Please design the rail for a small recirculating-ball guide. Measure from its front end, on the underside.

It lies in a seat 12.06 mm wide and is pulled down by M3 screws from below at x = 4, 34, 64, 94, 124 and 154; they reach 5.5 mm into it. Four more M3 cap screws, heads 5.5 mm across and 3 mm high, pass down through it at x = 19, 49, 109 and 139 to hold the whole slide to its base.

The guide block runs on 2.38 mm balls, centred 6.15 mm to each side and 4.5 mm up. At the same height a 0.5 mm wire, centred 4.6 mm to each side, runs along each row and keeps the balls in when the block is off the rail. Loaded balls cover x = 16.5 to 150.5 over the stroke, and the wipers reach x = 157.5. The block's roof passes 7.3 mm up. It is fitted over the rear end. A stop blow twists the block with 6.2 N m about the vertical. Halls are clean but may be damp. We build 1,500 a year.

The balls need a hard track and the air may be damp, so the rail is 420 stainless: milled and drilled soft, hardened to 55 HRC, straightened, then ground. It is 12 mm wide, 7 mm high and 160 mm long, which keeps the wipers on it at the rear.

Each track is a gothic arch of 1.25 mm radius. The ball touches both flanks at 45 degrees, so the two rows together resist load up, down and sideways. A formed wheel grinds the arch, and a groove in its root, 0.9 mm high and reaching in to 4.15 mm from the middle, holds grease and clears the block's wire by 0.2 mm.

Six M3 threads run right through for the screws from below. With a chamfer at the top only, these would meet a sharp mouth in hardened steel, so the threads are chamfered 0.3 mm at both ends before hardening. Between them, counterbores 6.5 mm wide and 4.5 mm deep sink the cap heads 1.5 mm under the top. A fifth such hole, at x = 79, stays empty. The counterbores leave only 0.9 mm to the track's root groove, which is the rail's weak place. The rear end has 0.5 mm chamfers and coned track mouths to lead in wipers and balls.

The model, in CadQuery:

```python
"""Rail."""

import math
import cadquery as cq

SIDES = (-1, 1)

SEAL_LEAD_ANGLE = 30  # half the angle of the cones at the track mouths
RAIL_L = 160
RAIL_W = 12
RAIL_H = 7
RAIL_EDGE = 0.3
RAIL_FIRST, RAIL_PITCH = 4, 30
RAIL_THREAD_X = [RAIL_FIRST + k * RAIL_PITCH for k in range(6)]
RAIL_MOUNT_X = [x + RAIL_PITCH / 2 for x in RAIL_THREAD_X[:-1]]
RAIL_THREAD_D = 3
RAIL_MOUNT_D = 3.4
HEAD_D, HEAD_DEPTH = 6.5, 4.5  # counterbore of the mounting holes
HEAD_CORNER = 0.5  # the radius at its floor
HOLE_LEAD = 0.3  # chamfer at the mouth
BALL_D, TRACK_Y, TRACK_Z = 2.38, 6.15, 4.5  # 3/32 in balls
ARCH_R, ARCH_SAG = 1.25, 0.09  # each track is a gothic arch that holds the ball at 45 degrees on both flanks, without play
ARCH_SHIFT = (ARCH_R - BALL_D / 2) / math.sqrt(2)  # from the ball's centre to that of a flank, along y and z
TRACK_DEPTH = (BALL_D / 2 - ARCH_SAG) * math.sqrt(2)  # from the ball's centre to the root of the vee that opens the arch's mouth
RELIEF_H = 0.9
RAIL_RELIEF = 2
RAIL_LEAD = 0.5  # at the rear end, for the wipers and the balls
LEAD_SLOPE = math.tan(math.radians(SEAL_LEAD_ANGLE))


def flank(k):
    """A round bar along the track on the +y side, for one flank of the gothic arch."""
    return (
        cq.Workplane("YZ")
        .center(TRACK_Y + ARCH_SHIFT, TRACK_Z + k * ARCH_SHIFT)
        .circle(ARCH_R)
        .extrude(RAIL_L)
    )


# the ball track on the +y side: a gothic arch with a bevelled mouth and a groove in its root
arch = flank(-1).intersect(flank(1))
bevel = (
    cq.Workplane("YZ")
    .polyline([
        (TRACK_Y, TRACK_Z - TRACK_DEPTH),
        (TRACK_Y, TRACK_Z + TRACK_DEPTH),
        (TRACK_Y - TRACK_DEPTH, TRACK_Z),
    ])
    .close()
    .extrude(RAIL_L)
)
relief = (
    cq.Workplane("YZ")
    .center(TRACK_Y - RAIL_RELIEF / 2, TRACK_Z)
    .rect(RAIL_RELIEF, RELIEF_H)
    .extrude(RAIL_L)
)
track = arch.union(bevel).union(relief)

section = (
    cq.Workplane("YZ")
    .center(0, RAIL_H / 2)
    .rect(RAIL_W, RAIL_H)
    .extrude(RAIL_L)
    .edges("|X")
    .chamfer(RAIL_EDGE)
)
rail = (
    cq.Workplane("XY")
    .box(RAIL_L, RAIL_W, RAIL_H, centered=(False, True, False))
    .faces(">X")
    .edges()
    .chamfer(RAIL_LEAD)
    .intersect(section)
    .cut(track)
    .cut(track.mirror("XZ"))
)

# 60 degree cones at the track mouths
lead_r = ARCH_R + RAIL_LEAD
for s in SIDES:
    rail = rail.cut(
        cq.Workplane(
            obj=cq.Solid.makeCone(
                lead_r,
                0,
                lead_r / LEAD_SLOPE,
                cq.Vector(RAIL_L, s * TRACK_Y, TRACK_Z),
                cq.Vector(-1, 0, 0),
            )
        )
    )

# threads, with the same chamfer on the underside, where the screws enter
rail = (
    rail.faces(">Z")
    .workplane(origin=(0, 0, 0))
    .pushPoints([(x, 0) for x in RAIL_THREAD_X])
    .hole(RAIL_THREAD_D)
    .faces("<Z or >Z")
    .edges("%CIRCLE")
    .chamfer(HOLE_LEAD)
)

# mounting holes
rail = (
    rail.faces(">Z")
    .workplane(origin=(0, 0, 0))
    .pushPoints([(x, 0) for x in RAIL_MOUNT_X])
    .cboreHole(RAIL_MOUNT_D, HEAD_D, HEAD_DEPTH)
)
rail = (
    rail.edges("%CIRCLE")
    .filter(lambda e: abs(e.radius() - HEAD_D / 2) < 0.01 and e.Center().z < RAIL_H - 1)
    .fillet(HEAD_CORNER)
)
rail = (
    rail.edges("%CIRCLE")
    .filter(lambda e: abs(e.radius() - HEAD_D / 2) < 0.01 and e.Center().z > RAIL_H - 0.01)
    .chamfer(HOLE_LEAD)
)

result = rail
```
